Sliding core of a hand-operated, closed-centre air valve. Positions run along its axis from mid-valve.
- Fixed rubber lips, 8.75 mm free bore, at ±5.625, ±16.875 and ±28.125 mm; guides of 9.1 mm bore beyond them.
- Stroke ±4 mm. At centre all lips are shut, allowing 0.5 mm for lip contact and 0.2 mm for centring. At each end the chambers at ±11.25 mm connect to a neighbour through at least 45 mm² under the lip.
- Lever at -52.5 mm: 7.9 mm ball, 1.9 mm below the axis, with a 5.4 mm stem leaning 18.8° each way; room bore 14 mm, ending at -64.5.
- Two spring seats with 6.6 mm holes are carried between faces at 42.5 and 49.5 mm, held by an M4 x 16 screw and a 0.8 mm washer. The spring starts 12 mm longer than fitted.
- Goes in tail first. Working force about 100 N, 125 N dry.
- 3,000 a year.

All lands share one 9 mm diameter, so pressure cannot push the spool. They are turned in one chucking from 7075-T6, then the head is cross-machined and the whole nickel-plated for wear.

Two waists, centred at ±11.25 mm, do the switching. At 3.5 mm diameter they open 50 mm² under a lip and carry 125 N at 13 MPa of direct stress. As the ball pushes 1.9 mm off the axis, bending adds up to 56 MPa; the sum, about 70 MPa, is far below the alloy's yield of about 500 MPa. The lands reach at least 1.1 mm past each lip, against the 0.7 mm needed. Ramps of 20° with rounded edges let the lips climb back without being cut.

The 12 mm head has an 8 mm upright eye for the ball, and a flat 1.2 mm above the axis gives the leaning stem room.

The tail narrows to 8.2 mm, below the lips' free bore, so it enters them gently. Behind its shoulder a 6 mm post, 7 mm long, carries the seats. Its M4 thread is 17.5 mm deep: the screw catches 3.2 mm while the spring is free and has room when drawn home.

The model, in CadQuery:

```python
"""Spool."""

import math
import cadquery as cq

BODY_L = 64
CAP_L = 28
RAMP = 20  # degrees of the waists' ramps, which the lips climb
PORT_STEP = 22.5
CHAMBER = PORT_STEP / 2
LEVER_X = -20.5  # from the body's end
RECESS_DEPTH = 2
CAP_FLOOR = 2
PACK_X = BODY_L / 2 + RECESS_DEPTH
PACK_L = CAP_L - CAP_FLOOR - RECESS_DEPTH
SEAT_DEPTH = 8.5
TAIL_M = 4
TAIL_PITCH = 0.7
SPOOL_D, WAIST_D, RAMP_L, LAND_R, ROOT_R = 9, 3.5, 0.8, 0.3, 1.5
OVERLAP = 1.1  # closed centre: the lands keep their full diameter so far past each lip
LAND_GAP = CHAMBER - 2 * OVERLAP
WAIST_L = LAND_GAP - 2 * RAMP_L
RAMP_DROP = RAMP_L * math.tan(math.radians(RAMP))
TAIL_X, TAIL_D, TAIL_LEAD, TAIL_THREAD, TAIL_HOLE = PACK_X + SEAT_DEPTH, 8.2, 1.5, 17.5, 19
POST_D, POST_X = 6, PACK_X + PACK_L - SEAT_DEPTH  # carries the seats; its length sets the spring pack
HEAD_D, HEAD_FROM, HEAD_TO, HEAD_FLAT, FLAT_L, EYE_D = 12, -59, -39, 1.2, 16, 8
EYE_X = LEVER_X - BODY_L / 2


def waist(x):
    """The profile's points along one waist, from +x to -x."""
    return [
        (x + LAND_GAP / 2, SPOOL_D / 2),
        (x + WAIST_L / 2, SPOOL_D / 2 - RAMP_DROP),
        (x + WAIST_L / 2, WAIST_D / 2),
        (x - WAIST_L / 2, WAIST_D / 2),
        (x - WAIST_L / 2, SPOOL_D / 2 - RAMP_DROP),
        (x - LAND_GAP / 2, SPOOL_D / 2),
    ]


def rims(body, radius):
    """The body's circular edges of this radius."""
    return body.edges("%CIRCLE").filter(lambda e: abs(e.radius() - radius) < 1e-5)


half = [
    (HEAD_FROM, 0),
    (POST_X, 0),
    (POST_X, POST_D / 2),
    (TAIL_X, POST_D / 2),
    (TAIL_X, TAIL_D / 2),
    (TAIL_X - TAIL_LEAD, SPOOL_D / 2),
    *waist(CHAMBER),
    *waist(-CHAMBER),
    (HEAD_TO, SPOOL_D / 2),
    (HEAD_TO - (HEAD_D - SPOOL_D) / 2, HEAD_D / 2),
    (HEAD_FROM, HEAD_D / 2),
]
spool = cq.Workplane("XY").polyline(half).close().revolve(360, (0, 0, 0), (1, 0, 0))
spool = rims(spool, SPOOL_D / 2 - RAMP_DROP).fillet(LAND_R)
spool = rims(spool, WAIST_D / 2).fillet(ROOT_R)

# the flat lets the lever's stem and hub lean
flat = cq.Workplane("XY", origin=(HEAD_FROM, 0, HEAD_FLAT)).box(FLAT_L, HEAD_D, HEAD_D, centered=(False, True, False))
eye = cq.Workplane("XY", origin=(EYE_X, 0, 0)).circle(EYE_D / 2).extrude(HEAD_D, both=True)
tail = cq.Workplane("YZ", origin=(POST_X, 0, 0))
thread = tail.circle(TAIL_M / 2).extrude(-TAIL_THREAD)
drill = tail.circle((TAIL_M - TAIL_PITCH) / 2).extrude(-TAIL_HOLE, combine=False)

result = spool.cut(flat).cut(eye).cut(thread).cut(drill)
```
